Two side rails of a small robot's frame must be tied together at each end. This part lies on top of them and holds them square.

- The rails' outer faces are 160 mm apart, and the part ends flush with them.
- Each rail has four 4.3 mm holes on a 14 mm square, centred 14.5 mm from its outer face and 12 mm from its end. The part may not overhang that end.
- M4 screws and deck studs, all 8 mm long under the head or post, pass through the part and a 2 mm rail flange into nuts 3.2 mm high.
- A gearmotor lies under some of the studs, 6.6 mm below the rail's top face.
- Light boards fix to four M3 clearance holes, 48 mm apart across the vehicle and 16 mm along it, about the part's centre.
- Load: a bending moment of 750 N mm along its length, when one part takes it all.
- Quantity: 4,000 a year. Use is dry.

The 8 mm studs squeeze the thickness from both sides. Above 2.8 mm, the nut would no longer be filled with thread. Below 1.4 mm, the stud would touch the gearmotor. At 2 mm the stud passes the nut by 0.8 mm and clears the gearmotor by 0.6 mm.

The weakest section lies across two screw holes: 24 - 2 × 4.3 = 15.4 mm wide. There, 750 N mm gives 750 / (15.4 × 2² / 6) = 73 MPa. Aluminium 6061-T6 yields at about 240 MPa, so a flat strip is enough and needs no folded edge.

The part is laser-cut from sheet and deburred. A flat outline with twelve holes needs no tool of its own. The width of 24 mm puts one edge flush with the rails' ends and leaves 2.85 mm of metal outside the M4 holes. The pattern is symmetrical both ways, so the strip cannot be fitted wrongly.

The part in FreeCAD (millimetres):

```python
"""Cross strip."""

import FreeCAD as App
import Part
from FreeCAD import Vector

FRAME_W = 160
STRIP_W, STRIP_T = 24, 2
JOINT_PITCH, JOINT_INSET = 14, 14.5  # square of four holes, and its middle from the rail's outer face
M4_CLEAR, M3_CLEAR = 4.3, 3.4
DECK_HOLES = (48, 16)  # accessory holes for light boards, along and across a strip

strip = Part.makeBox(FRAME_W, STRIP_W, STRIP_T, Vector(-FRAME_W / 2, -STRIP_W / 2, 0))

holes = []
for sx in (-1, 1):
    for sy in (-1, 1):
        for joint_x in (-FRAME_W / 2 + JOINT_INSET, FRAME_W / 2 - JOINT_INSET):
            pos = Vector(joint_x + sx * JOINT_PITCH / 2, sy * JOINT_PITCH / 2, -1)
            holes.append(Part.makeCylinder(M4_CLEAR / 2, STRIP_T + 2, pos))
        pos = Vector(sx * DECK_HOLES[0] / 2, sy * DECK_HOLES[1] / 2, -1)
        holes.append(Part.makeCylinder(M3_CLEAR / 2, STRIP_T + 2, pos))

result = strip.cut(holes)
Part.show(result)
```
